By turning this ring, the user locks a plug into a watertight socket and squeezes the face seal between them; it must also hold a 150 N pull on the plug. From the rear face of the plug's flange, which is 77 mm across with a lobe to 43 mm radius, there is a 2.5 mm gap before the plug's rear body, and there the ring turns on ribs of 70.6 mm diameter. The socket's ramps need two opposite lugs, 78.4 mm apart in a bore of about 88 mm, with rear faces 13.7 mm ahead of the flange's rear face. Keep the outside under 110 mm for wet hands; 100,000 a year.

The ring is one PA6 moulding. An inward lip of 71 mm bore, 2.2 mm thick, runs in the 2.5 mm gap and pulls on the flange.

The lugs are 3 mm thick and span 38° each. With 75 N at the tip of one, 5.8 mm from the wall, which is cut back to 45 mm radius behind it, and only 24 mm of its width counted, the root sees 435 / 36 = 12.1 N/mm² from the pull. The rear edges are chamfered at both ends to lead onto the ramps.

Lugs and lip both face inward, which would trap a plain core. Openings in the lip, in line with the lugs, let the tool reach their backs, so the mould pulls straight.

Twelve ribs, 1.8 mm high, give grip at 99 mm across. They run out toward the rear, in the line of draw.

The model, in FreeCAD:

```python
"""Bayonet ring. Z counts rearward from the mouth of the plug's shroud; the flange's rear face is at Z = 49.5."""

import FreeCAD as App
import Part
from FreeCAD import Vector
from math import asin, cos, degrees, radians, sin, tan

DRAFT = 0.6
PLAY = 0.2
FLOOR_Z = 45
GASKET_T = 2.5
GASKET_SQUEEZE = 0.2
GASKET_Z = FLOOR_Z - GASKET_T * GASKET_SQUEEZE
FLANGE_T = 2.5
FLANGE_Z = GASKET_Z + GASKET_T
RING_R, RING_WALL_R, RING_BORE_R, RING_Z, RIM_T = 49.5, 47.7, 44, 32.8, 2
GRIPS = 12
GRIP_W = 3.2
GRIP_END_Z = 49.1
GRIP_FLANK = 25
GRIP_OFFSET = -8
RING_LUG_R, RING_LUG_T, RING_LUG_ANGLE, RING_STEP_ANGLE = 39.2, 3, 38, 7
LIP_R = 35.5
LIP_T = 2.2
LIP_Z = FLANGE_Z + FLANGE_T + 0.1
COLLAR_Z = LIP_Z + LIP_T + PLAY

ORIGIN, AXIS_Z = Vector(0, 0, 0), Vector(0, 0, 1)


def lean(length):
    """What a drafted wall gives over its length."""
    return length * tan(radians(DRAFT))


def polar(r, angle, z):
    return Vector(r * cos(radians(angle)), r * sin(radians(angle)), z)


def outline(points):
    """A closed outline in the XZ plane; a third number rounds its corner."""
    places = [Vector(p[0], 0, p[1]) for p in points]
    corners = []
    for i, p in enumerate(points):
        corner = places[i]
        if len(p) == 3:
            radius = p[2]
            a = (places[i - 1] - corner).normalize()
            b = (places[(i + 1) % len(places)] - corner).normalize()
            half = a.getAngle(b) / 2
            corners.append([
                corner + a * (radius / tan(half)),
                corner + (a + b).normalize() * (radius / sin(half) - radius),
                corner + b * (radius / tan(half)),
            ])
        else:
            corners.append([corner])
    edges = []
    for i, corner in enumerate(corners):
        if len(corner) == 3:
            edges.append(Part.Arc(*corner).toShape())
        edges.append(Part.LineSegment(corner[-1], corners[(i + 1) % len(corners)][0]).toShape())
    return Part.Face(Part.Wire(edges))


def sector(inner, outer, angle, z, grow=0):
    """The outline of a ring sector, with all its sides moved out by grow."""
    inner, outer = inner - grow, outer + grow
    a = angle / 2 + degrees(asin(grow / inner))
    b = angle / 2 + degrees(asin(grow / outer))
    return Part.Wire([
        Part.Arc(polar(outer, -b, z), polar(outer, 0, z), polar(outer, b, z)).toShape(),
        Part.LineSegment(polar(outer, b, z), polar(inner, a, z)).toShape(),
        Part.Arc(polar(inner, a, z), polar(inner, 0, z), polar(inner, -a, z)).toShape(),
        Part.LineSegment(polar(inner, -a, z), polar(outer, -b, z)).toShape(),
    ])


def around(shape, count, start=0):
    """Copies of a shape, evenly spaced around the Z axis."""
    return [shape.rotated(ORIGIN, AXIS_Z, start + i * 360 / count) for i in range(count)]


def lug_cores():
    # The openings through the lip of the ring, in line with its lugs
    z, height = RING_Z + RING_LUG_T * 2 / 3, COLLAR_Z - RING_Z
    size = RING_LUG_R - 0.1, RING_BORE_R + 1, RING_LUG_ANGLE + 0.4
    core = Part.makeLoft([sector(*size, z), sector(*size, z + height, lean(height))], True, True)
    return around(core, 2)


def make_bayonet_ring():
    # Two opposite lugs run on the ramps of a watertight IEC 60309-2 socket
    rim, back, rise = RING_Z + RIM_T, LIP_Z + LIP_T, RING_R - RING_WALL_R
    ring = outline([
        (RING_BORE_R, RING_Z), (RING_R, RING_Z, 0.4), (RING_R - lean(RIM_T), rim), (RING_WALL_R, rim + rise), (RING_WALL_R - lean(back - rim), back, 2),
        (LIP_R, back), (LIP_R, LIP_Z), (RING_BORE_R - lean(LIP_Z - RING_Z), LIP_Z),
    ]).revolve(ORIGIN, AXIS_Z, 360)

    # Grip ribs
    flank = (rise + 1) * tan(radians(GRIP_FLANK))
    half, slant = GRIP_W / 2 + flank, lean(GRIP_END_Z - rim + 1) / 2

    def rib_outline(x, inset):
        low, high = rim - 1 + inset, GRIP_END_Z - inset
        side = inset / cos(radians(DRAFT))
        wide = half + slant - lean(inset) - side
        narrow = half - slant + lean(inset) - side
        return Part.makePolygon([
            Vector(x, -wide, low), Vector(x, wide, low), Vector(x, narrow, high), Vector(x, -narrow, high), Vector(x, -wide, low),
        ])

    rib = Part.makeLoft([rib_outline(RING_WALL_R - 1, 0), rib_outline(RING_R, flank)], True, True)
    envelope = Part.makeCone(RING_R - 0.05, RING_R - 0.05 - lean(back - RING_Z), back - RING_Z, Vector(0, 0, RING_Z))
    rib = rib.common(envelope).removeSplitter()
    ring = ring.fuse(around(rib, GRIPS, GRIP_OFFSET)).removeSplitter()

    # Lugs, with a lead-in at each end and a step in front
    ring = ring.cut(lug_cores()).removeSplitter()
    lug = Part.Face(sector(RING_LUG_R, RING_BORE_R + 1.5, RING_LUG_ANGLE, RING_Z)).extrude(Vector(0, 0, RING_LUG_T))
    ends = [e for e in lug.Edges if isinstance(e.Curve, Part.Line) and e.CenterOfMass.z > RING_Z + RING_LUG_T - 0.01]
    lug = lug.makeChamfer(RING_LUG_T / 3, ends)
    step = Part.Face(sector(RING_LUG_R - 1, RING_BORE_R, 2 * RING_STEP_ANGLE, RING_Z)).extrude(Vector(0, 0, RING_LUG_T / 3))
    lug = lug.cut(step.rotated(ORIGIN, AXIS_Z, -RING_LUG_ANGLE / 2))
    return ring.fuse(around(lug, 2)).removeSplitter()


result = make_bayonet_ring()
Part.show(result)
```
